- Guides ten 15 mL conical tubes upright in a centrifuge bucket. The tubes' weight rests on a separate cradle underneath.
- Datum: the cradle's top face. Two M4 screws stand 11.3 mm above it, at (0, ±14) mm.
- Tubes: 16.9 mm across, in holes of 17.2 to 17.5 mm, at (±12, 0), (±31.5, ±14) and (±12, ±28.5) mm. The undersides of their 23 mm caps are 93 mm up.
- Bucket well: 87 mm across, with flats 81.5 and 76 mm apart. Its rim is 71.5 mm up, with a recess 92.5 mm wide and 3 mm deep.
- It is lifted out by hand with the tubes removed.
- At 4,500 rpm it bears its own weight, about 110 mm from the shaft.
- Autoclave, detergent, ethanol. 800 a year; no moulds.

Since the cradle carries the tubes, this part only has to keep them upright. A spool is enough: a plate at the top, a 68 mm guide under it, and a 44 mm waist down to the cradle. The waist passes just inside the eight outer tubes and holds the two inner ones. Their bores leave walls of 1.35 mm at its sides, its thinnest place.

Polypropylene is light and bears the autoclave. The spool weighs about 80 g and presses with some 2 kN at speed. Over about 1,000 mm² of waist that is 2 MPa.

The bores are 17.3 mm, with a lead-in at the mouth. The 92 mm plate is 2.5 mm thick, so it floats in the bucket's recess and the waist takes the load. A 5 mm stem between the inner bores lifts the insert.

With no mould, it is turned from rod and drilled from below while the chucking stub still backs the thin plate.

The part in build123d (millimetres):

```python
"""Insert 15. Built from its top face: a spool whose waist passes inside the eight outer tubes."""

from build123d import *

EDGE = 0.5
BODY_L = 86
RIM_H = 9
WELL_FLOOR = 4.5
LEDGE_D = 92.5
INSERT_L = RIM_H + BODY_L - WELL_FLOOR
INSERT_PLAY = 0.25  # a side
PLATE_D, PLATE_T = LEDGE_D - 2 * INSERT_PLAY, 2.5
STEM_15 = 5
STEM_H = 12
GUIDE_D, GUIDE_15, WAIST_D = 68, 10, 44
CRADLE_T = 19  # the 15 mL insert's base is a piece of its own, so that a short cutter reaches its slender cones
SPOOL_L = INSERT_L - CRADLE_T
M4 = 4
M4_CORE_D = 3.3
M4_TAP_L = 13
M4_DRILL_L = 15.5
CRADLE_SCREWS = [(0, 14), (0, -14)]
LEAD_IN = 0.6
PLACES_15 = [(12, 0), (-12, 0)] + [(i * x, j * y) for x, y in ((31.5, 14), (12, 28.5)) for i in (1, -1) for j in (1, -1)]
BORE_15 = 17.3
UP = (Align.CENTER, Align.CENTER, Align.MIN)
DOWN = (Align.CENTER, Align.CENTER, Align.MAX)


def insert_top(stem):
    with BuildPart() as top:
        Cylinder(PLATE_D / 2, PLATE_T, align=DOWN)
        Cylinder(stem / 2, STEM_H, align=UP)
        chamfer(top.edges().group_by(Axis.Z)[-1], EDGE)
    return top.part


with BuildPart() as insert:
    Cylinder(GUIDE_D / 2, GUIDE_15, align=DOWN)
    Cylinder(WAIST_D / 2, SPOOL_L, align=DOWN)
    add(insert_top(STEM_15))
    with Locations(*PLACES_15):
        CounterSinkHole(BORE_15 / 2, BORE_15 / 2 + LEAD_IN, SPOOL_L, counter_sink_angle=90)
    with Locations(*[(x, y, -SPOOL_L) for x, y in CRADLE_SCREWS]):
        Cylinder(M4 / 2, M4_TAP_L, align=UP, mode=Mode.SUBTRACT)
        Cylinder(M4_CORE_D / 2, M4_DRILL_L, align=UP, mode=Mode.SUBTRACT)

result = insert.part
```
